This closes the drain of a spray drone's tank and is undone by hand, without tools. The drain's end face is the datum: a G1 external thread, 33.05 mm over its crests, runs up from it for about 11 mm, a flange follows at 13 mm, and a strainer's rubber rim, 24 mm across, lies flush in the face; a flat washer 30 x 19 x 3 mm seals on the face when pressed to 2.5 mm, and must stay in this piece when it comes off. It may reach at most 10 mm below the face, holds back only 0.02 bar of fertiliser or pesticide, and is needed 400 times a year.

The pressure pushes with barely 1.5 N, so the thread only has to press the washer. Acetal cuts to a clean, smooth thread that turns easily by hand, and at 400 a year turning from bar avoids a mould.

The washer sits in a 29.5 mm recess that grips its rim by 0.5 mm, so it comes away with the cover. The recess is 2 mm deep, which leaves 1 mm of the washer proud for sealing. Pressed down, the washer also backs the strainer's rim.

The floor is 2.5 mm thick, so the cover ends 5 mm below the drain's face. At 16 mm high its rim stops 2 mm short of the flange, and the washer always lands first.

The thread is bored to 30.5 mm. A relief 34 mm across and 3.15 mm wide gives the tool its run-out, and both ends of the thread are chamfered past the root. The outside is 40 mm across and knurled for the fingers.

The part in CadQuery (millimetres):

```python
"""Outlet cover. Z = 0 is its underside, 5 mm below the drain's face, and Z runs up. Its outside is knurled for the fingers; the knurl isn't drawn."""

from math import radians, tan
import cadquery as cq

LEAD = 0.5  # lead-in chamfers
HELIX_DEPTH = 1.8  # of the section that sweeps a coarse thread
OUTLET_Z = 149
OUTLET_PITCH, OUTLET_ANGLE, OUTLET_TIP, OUTLET_TURNS, OUTLET_THREAD_Z = 2.309, 55, 0.4, 3, 152.5
COVER_D, COVER_H, COVER_WALL, COVER_EDGE = 40, 16, 2.5, 1.5
COVER_BORE, COVER_ROOT, COVER_PULL = 30.5, 33.6, 0.1  # G1
COVER_RELIEF_D, COVER_RELIEF_Z, COVER_RELIEF_W = 34, 4.5, 3.15  # run-out of the thread
COVER_CHAMFER = (COVER_RELIEF_D - COVER_BORE) / 2  # blunts both ends of the thread
WASHER_SEATED = 2.5
WASHER_SEAT = 29.5
COVER_Z = OUTLET_Z - WASHER_SEATED - COVER_WALL
COVER_THREAD_Z = OUTLET_THREAD_Z - COVER_Z - COVER_PULL


def helix(diameter, way, tip, angle, pitch, depth=HELIX_DEPTH):
    """One turn of a right-hand trapezoid about Z, with its tip on that diameter; it widens outward if way is 1, or inward."""
    r, base = diameter / 2, tip + 2 * depth * tan(radians(angle / 2))
    points = [(r, -tip / 2), (r + way * depth, -base / 2), (r + way * depth, base / 2), (r, tip / 2)][::way]
    path = cq.Wire.makeHelix(pitch, pitch, r)
    return cq.Workplane("XZ").polyline(points).close().sweep(path, isFrenet=True)


r, bore, relief, top = COVER_D / 2, COVER_BORE / 2, COVER_RELIEF_D / 2, COVER_RELIEF_Z + COVER_RELIEF_W
cover = (
    cq.Workplane("XZ")
    .polyline([(0, 0), (r - COVER_EDGE, 0), (r, COVER_EDGE), (r, COVER_H - LEAD), (r - LEAD, COVER_H), (relief, COVER_H), (bore, COVER_H - COVER_CHAMFER),
               (bore, top + COVER_CHAMFER), (relief, top), (relief, COVER_RELIEF_Z), (WASHER_SEAT / 2, COVER_RELIEF_Z), (WASHER_SEAT / 2, COVER_WALL), (0, COVER_WALL)])
    .close()
    .revolve(360, (0, 0, 0), (0, 1, 0))
)
turn = helix(COVER_ROOT, -1, OUTLET_TIP, OUTLET_ANGLE, OUTLET_PITCH)
for k in range(-1, OUTLET_TURNS + 1):
    cover = cover.cut(turn.translate((0, 0, COVER_THREAD_Z + k * OUTLET_PITCH)))

result = cover
```
